- Keeps a vehicle's battery in its place on the floor plate; straps hold it down from above.
- Battery: 380 × 204 × 124 mm, 22 kg, with square bottom edges. It is lowered in from above and lifted out for service.
- Datum: battery centre on the floor plate; x along its 380 side.
- Floor plate: M5 threads at (±202, ±80), and an opening of 300 × 150 under the battery.
- Frame walls: at x = ±215 and y = ±117.5, taller than the battery.
- Acceleration up to 2.1 m/s² along y, so the battery pushes sideways with 46 N.
- Battery underside no more than 5 mm above the floor plate.
- Dry room, 15 to 30 °C. 300 a year.

The battery has to be stopped in four directions and still drop in from above. A shallow tray does this, laser-cut and bent from 2 mm S235, then plated. It also closes the opening in the floor plate.

Two lips, 24 high, run along the long sides, and a 100 mm tab stands at each end. Lips and tabs stand 2 mm clear of the battery. That equals the inside bend radius, so the square bottom edge does not ride up on the bend.

The end tabs are short for the sake of the screws. Beside them the floor of the tray runs on to x = ±210, 5 mm from the frame walls, and carries the four 5.5 mm holes at ±202. The screw heads lie outside the battery, so nothing stands up under it. A relief beside each tab lets it bend without tearing the sheet.

The side push of 46 N is small for a lip 420 mm long.

CAD program (CadQuery, mm):

```python
"""Battery tray."""

import cadquery as cq


def pair(x, y):
    return [(x, y), (-x, y)]


def four(x, y, centre=(0, 0)):
    return [(centre[0] + i * x, centre[1] + j * y) for j in (1, -1) for i in (1, -1)]


CLEAR = {3: 3.4, 4: 4.5, 5: 5.5, 6: 6.6, 8: 9, 10: 11}
BEND_R = 2
WEB_X = 215
BATTERY = (380, 204, 124)
TRAY_T = 2
TRAY_LIP = 24
TRAY_TAB = 100
TRAY_SCREWS = four(202, 80)


def strip(half, height, t, plane, r=BEND_R):
    """The section of a bent sheet: a channel, half wide from its middle to its outside."""
    outer = r + t
    return (
        cq.Workplane(plane)
        .moveTo(-half, height)
        .lineTo(-half, outer)
        .tangentArcPoint((outer, -outer))
        .lineTo(half - outer, 0)
        .tangentArcPoint((outer, outer))
        .lineTo(half, height)
        .lineTo(half - t, height)
        .lineTo(half - t, outer)
        .tangentArcPoint((-r, -r))
        .lineTo(outer - half, t)
        .tangentArcPoint((-r, r))
        .lineTo(t - half, height)
        .close()
    )


y = BATTERY[1] / 2 + BEND_R + TRAY_T
x = BATTERY[0] / 2 + BEND_R + TRAY_T
tabs = strip(x, TRAY_LIP, TRAY_T, "XZ").extrude(TRAY_TAB / 2, both=True)

# bend reliefs beside the tabs
reliefs = (
    cq.Workplane("XY")
    .pushPoints(pair(WEB_X, 0))
    .box(2 * (WEB_X - BATTERY[0] / 2 + TRAY_T), TRAY_TAB + 2 * TRAY_T, 2 * TRAY_LIP)
)

tray = (
    strip(y, TRAY_LIP, TRAY_T, "YZ")
    .extrude(WEB_X - 5, both=True)
    .cut(reliefs)
    .union(tabs)
    .copyWorkplane(cq.Workplane("XY", origin=(0, 0, TRAY_T)))
    .pushPoints(TRAY_SCREWS)
    .hole(CLEAR[5])
)

result = tray
```
